A small wheel is needed to lead a 0.7 mm braided tendon past the swing axis of a robot finger. The tendon's centreline must run at 6.4 mm radius from the axis.

It turns on a hardened 3 mm dowel. Two of these wheels stand side by side at a pitch of 1.65 mm, between a flat cheek and a bush flange. A fixed guard curves round them at 7.25 mm radius. The tendon wraps the wheel by up to 72°, pulls 75 N for long and 225 N if a motor stalls, and can enter 6° out of plane. Movement is slow and back and forth, through some tens of degrees. Grease is allowed. We need 180 a year.

With only 1.65 mm per wheel there is no room for a ball bearing, so the wheel is its own bearing: phosphor bronze, greased, bored 3.07 mm for the 3 mm dowel. It is turned from bar.

The width is 1.6 mm, which leaves 0.05 mm to the next wheel. At stall and full wrap the load is 2 x 225 x sin 36° = 264 N, or 264 / (3.07 x 1.6) = 54 MPa on the bore; at the lasting pull it is 18 MPa.

The groove floor is at 6.05 mm radius, half a tendon below the 6.4 mm line. The groove opens from 0.7 mm at the floor to 1.2 mm at the rim, about 15° a side. That is not quite enough for a tendon 6° out of plane: from where it leaves the wheel's curve to the rim it runs 2.84 mm and strays 2.84 x tan 6° = 0.30 mm, but has only 0.25 mm of room a side. Beyond about 5° it rubs on the rim's edge, and a sharp edge can fray the braid. So both edges of the groove are rounded to 0.1 mm radius and polished, and the tendon can lean on them. The rounding widens the groove's mouth from 1.2 to 1.35 mm and leaves 0.12 mm of flat rim a side. The rim at 7.0 mm leaves 0.25 mm to the guard, too little for a slack tendon to slip through.

The model, in build123d:

```python
"""Large idler."""

from build123d import *

TENDON_D = 0.7
IDLER_W = 1.6
IDLER_BORE = 3.07
IDLER_RIM = 0.6
IDLER_FLARE = 0.25
IDLER_EDGE_R = 0.1
LARGE_R = 6.4
CUT = Mode.SUBTRACT


def both(half):
    return -half, half


def patch(u, v, radius=0, mode=Mode.ADD):
    """A rectangle between two values on each axis of the sketch."""
    with Locations((sum(u) / 2, sum(v) / 2)):
        size = abs(u[1] - u[0]), abs(v[1] - v[0])
        RectangleRounded(*size, radius, mode=mode) if radius else Rectangle(*size, mode=mode)


radius = LARGE_R
bore_d = IDLER_BORE
width = IDLER_W

floor, rim, half = radius - TENDON_D / 2, radius + IDLER_RIM, TENDON_D / 2
with BuildPart() as idler:
    with BuildSketch(Plane.XZ) as section:
        patch((bore_d / 2, rim), both(width / 2))
        Polygon((floor, -half), (rim, -half - IDLER_FLARE), (rim, half + IDLER_FLARE), (floor, half), align=None, mode=CUT)
        # a tendon out of plane leans on the groove's edges: round, and polished after turning
        fillet(section.vertices().group_by(Axis.X)[-1].sort_by(Axis.Y)[1:3], IDLER_EDGE_R)
    revolve(axis=Axis.Z)

result = idler.part
```
